Design the insulating body of a disc suspension insulator, 500,000 a year. It separates an iron cap above from a steel pin below at 11 kV, must not puncture under 110 kV, and passes 70 kN between them through cement. Heights are measured down from the cap's inner crown. The cap's cavity is 88 mm across at 22 mm, 92 at 50 and 86 at its open rim, 63 mm down; a 3 mm cushion lies under the crown. The pin's end, 30 mm across, rests on a 3 mm cushion whose top is at 22 mm; its 16.3 mm shank runs down to a 32.3 mm ball ending at 128 mm. The next unit's 64 mm boss rises to 108 mm. The disc is 255 mm across, with at least 295 mm of creepage, outdoors in rain. Finished sizes may stray by 3%.

The body must insulate, shed water and take a wedge load from both sides. Porcelain does this if it is kept mainly in compression. The head is therefore 80 mm across near the top and 72 mm at the root, and the hole widens inward from 39 to 45 mm, so cement locks on both faces. These undercuts are turned in the clay before firing, which keeps the whole shape round about one axis.

The wall between the metals is 15.6 mm at its thinnest, or 110 / 15.6 = 7.1 kV/mm at the puncture limit. The crown is 19 mm, which fills the space between the cushions. An oversize head still passes the 86 mm rim.

A plain underside would give only about 225 mm of creepage. Ribs on 195, 147 and 80 mm circles bring it to 340 mm. The top slopes at least 5° from the head's root, and rounded ribs and grooves suit forming, glazing and firing.

The part in FreeCAD (millimetres):

```python
"""Shell. z runs up from the plane of the disc's rim; the cap's inner crown, the brief's datum, is at z = 118."""

import FreeCAD as App
import Part
from FreeCAD import Vector
from math import acos, degrees

SHED_D = 255
RIM_R, RIB_R = 7, 4.3
OUTER_RIB_D, INNER_RIB_D, SHORT_RIB_D = 195, 147, 80
SHOULDER_X, SHOULDER_Z, SHOULDER_R = 88, -1, 40
ROOT_Z, HEAD_TOP, HOLE_TOP = 51.5, 115, 96  # the shed falls away from the head's root
ROOT_R, HEAD_R, HOLE_R = 6, 18, 8
HEAD = [(0, HEAD_TOP, 0), (22, HEAD_TOP - HEAD_R, -HEAD_R), (42, ROOT_Z + ROOT_R, ROOT_R)]  # dovetailed
SHED = [(65, -11, -60), (SHOULDER_X, SHOULDER_Z, -SHOULDER_R), (SHED_D / 2 - RIM_R, RIM_R, -RIM_R)]
RIBS = [(107.5, 14, 5), (OUTER_RIB_D / 2, 5, -RIB_R), (85, 26, 6), (INNER_RIB_D / 2, 6.5, -RIB_R),
        (55, 28, 9), (SHORT_RIB_D / 2, 31, -5)]
HOLE = [(29.5, 35, 4), (25.5, 46, -6), (14.5, HOLE_TOP - HOLE_R, HOLE_R), (0, HOLE_TOP, 0)]  # dovetailed


def tangents(rounds):
    """The straight run from each round to the next, as its two ends."""
    runs = []
    for (*a, ra), (*b, rb) in zip(rounds, rounds[1:]):
        a, b = Vector(0, *a), Vector(0, *b)
        span = b - a
        turn = App.Rotation(Vector(1, 0, 0), degrees(acos((rb - ra) / span.Length)))
        left = turn.multVec(span.normalize())
        runs.append((a - left * ra, b - left * rb))
    return runs


def contour(rounds):
    """Lines and arcs along a row of rounds, from its first corner to its last."""
    runs = tangents(rounds)
    edges = []
    for (y, z, r), (start, end), (onward, _) in zip(rounds[1:], runs, runs[1:]):
        edges.append(Part.LineSegment(start, end).toShape())
        if r:
            # halfway round, the arc runs parallel to its chord
            chord = (onward - end).normalize()
            middle = Vector(0, y, z) - Vector(0, -chord.z, chord.y) * r
            edges.append(Part.Arc(end, middle, onward).toShape())
    edges.append(Part.LineSegment(*runs[-1]).toShape())
    return Part.Wire(edges)


rounds = HEAD + SHED + RIBS + HOLE

profile = Part.Face(contour(rounds + rounds[:1]))
body = profile.revolve(Vector(0, 0, 0), Vector(0, 0, 1), 360)

result = body
Part.show(result)
```
